- Locates a battery pack on the floor of a patrol robot, and lets it be changed through a hatch above.
- Datum: the middle of the pack's place, on the floor; x along the robot, y across.
- Pack: 92 mm along x, 150 mm along y, 94 mm high, 2.3 kg. It rests on a soft pad.
- Floor: M4 nuts at x = ±30, y = ±87.
- Two straps cross over the pack. Their feet lie on this part and share those four screws.
- Room: 53 mm forward to the front wall, 98 mm to each side.
- Bumps and hard stops: 3 g, which is 68 N.
- Dry inside; 40 a year.

The straps already hold the pack down and keep it from sliding across. What is left is to stop it along x, so the tray is a channel with two bends and open ends.

It is laser cut and bent from 2 mm 5052, then anodised. Inside it is 92.6 mm wide, which gives the pack 0.3 mm on each side. The lips stand 18 mm high. Even with the whole 68 N at a lip's top edge, over the pack's 150 mm, the bend sees 12 MPa.

The tray is 190 mm long, so that it reaches under the straps' feet, and the same four M4 screws clamp both. Its holes are 5.5 mm, which takes up differences between the bent parts and the floor's nuts.

The part in FreeCAD (millimetres):

```python
"""Battery tray."""

import FreeCAD as App
import Part
from FreeCAD import Vector

SHEET, BEND_R = 2, 2
BATTERY_SIZE = (92, 150, 94)
STRAP_X = 30
STRAP_SCREW_Y = 87
STRAP_HALF = 95
CLEAR = {3: 3.4, 4: 4.5, 5: 5.5, 6: 6.6, 8: 9, 10: 10.2, 12: 12.3, 16: 16.3, 20: 20.3, 22: 22.3}
SIGNS = (-1, 1)


def rounded_block(half, bottom, top, radius):
    """A block along the tray, with its two long bottom edges rounded."""
    block = Part.makeBox(2 * half, 2 * STRAP_HALF, top - bottom, Vector(-half, -STRAP_HALF, bottom))
    edges = [e for e in block.Edges
             if abs(e.CenterOfMass.x) > half - 0.01 and e.CenterOfMass.z < bottom + 0.01]
    return block.makeFillet(radius, edges)


STRAP_SCREWS = [(e * STRAP_X, s * STRAP_SCREW_Y) for e in SIGNS for s in SIGNS]


def make_battery_tray():
    half = BATTERY_SIZE[0] / 2 + 0.3 + SHEET
    outside = rounded_block(half, 0, 18, BEND_R + SHEET)
    inside = rounded_block(half - SHEET, SHEET, 18 + 1, BEND_R)
    tray = outside.cut(inside)
    holes = [Part.makeCylinder(CLEAR[5] / 2, SHEET + 2, Vector(x, y, -1)) for x, y in STRAP_SCREWS]
    return tray.cut(holes).removeSplitter()


result = make_battery_tray()
Part.show(result)
```
